At the left end of the bench, the front and rear legs are joined only by the top. We want a light tie between them, lower down, so that they share a knock along the bench.

Measured from the bench's front edge, the legs' centres are at 45 and 375 mm. Each leg is oak, 90 mm deep, and their inner faces lie in one plane. Fix to those faces at 520 mm above the floor; the legs can take a pilot hole there. The top swells and shrinks, so the leg spacing changes by up to 3 mm either way, and the tie must not fight it. Allow 150 N along the bench. Sixty a year.

A tie that is fixed hard at both ends would strain the legs each season, so only the front end is located. There, a countersunk 5.5 mm hole takes a 5 mm wood screw. At the rear, the same screw sits in a slot 6 mm high and 12 mm long, which gives its shank 3.5 mm each way. The slot's rim is chamfered so that the head can slide in it, but the 10 mm head meets the ends of the 16 mm long rim after 3 mm. That only just covers the legs' movement, with nothing left for a pilot hole slightly out of place. The slot must be lengthened to 14 mm, which gives the head 4 mm each way, before the rail is made.

The rail is oak, 30 mm thick, 35 mm high and 420 mm long, covering both legs' full depth. Sawn from moulded stock with 5 mm corners, it needs only the slot routed and the hole drilled. If 150 N bends it between the legs, the stress is about 2.5 MPa. Screws 60 mm long leave 30 mm in the leg.

The part in CadQuery (millimetres):

```python
"""Rail."""

import cadquery as cq

TOP_W = 420
LEG_D = 90
FRONT_Y, REAR_Y = LEG_D / 2, TOP_W - LEG_D / 2
RAIL_W = 30
RAIL_H = 35
RAIL_R = 5
RAIL_SLOT_W, RAIL_SLIP = 6, 6  # the rear screw sits in a slot, as the slab swells and shrinks
CLEAR_D = 5.5
SINK_D = 10

side = cq.Workplane("YZ", origin=(RAIL_W / 2, 0, 0))

rail = (
    cq.Workplane("XY")
    .box(RAIL_W, TOP_W, RAIL_H, centered=(True, False, True))
    .edges("|Y")
    .fillet(RAIL_R)
)
rail = (
    rail.copyWorkplane(side)
    .center(REAR_Y, 0)
    .slot2D(RAIL_SLIP + RAIL_SLOT_W, RAIL_SLOT_W)
    .cutThruAll()
)
rail = rail.edges(
    cq.selectors.BoxSelector(
        (RAIL_W / 2 - 1, REAR_Y - SINK_D, -SINK_D / 2),
        (RAIL_W / 2 + 1, REAR_Y + SINK_D, SINK_D / 2),
    )
).chamfer((SINK_D - RAIL_SLOT_W) / 2)
rail = rail.copyWorkplane(side).moveTo(FRONT_Y, 0).cskHole(CLEAR_D, SINK_D, 90)

result = rail
```
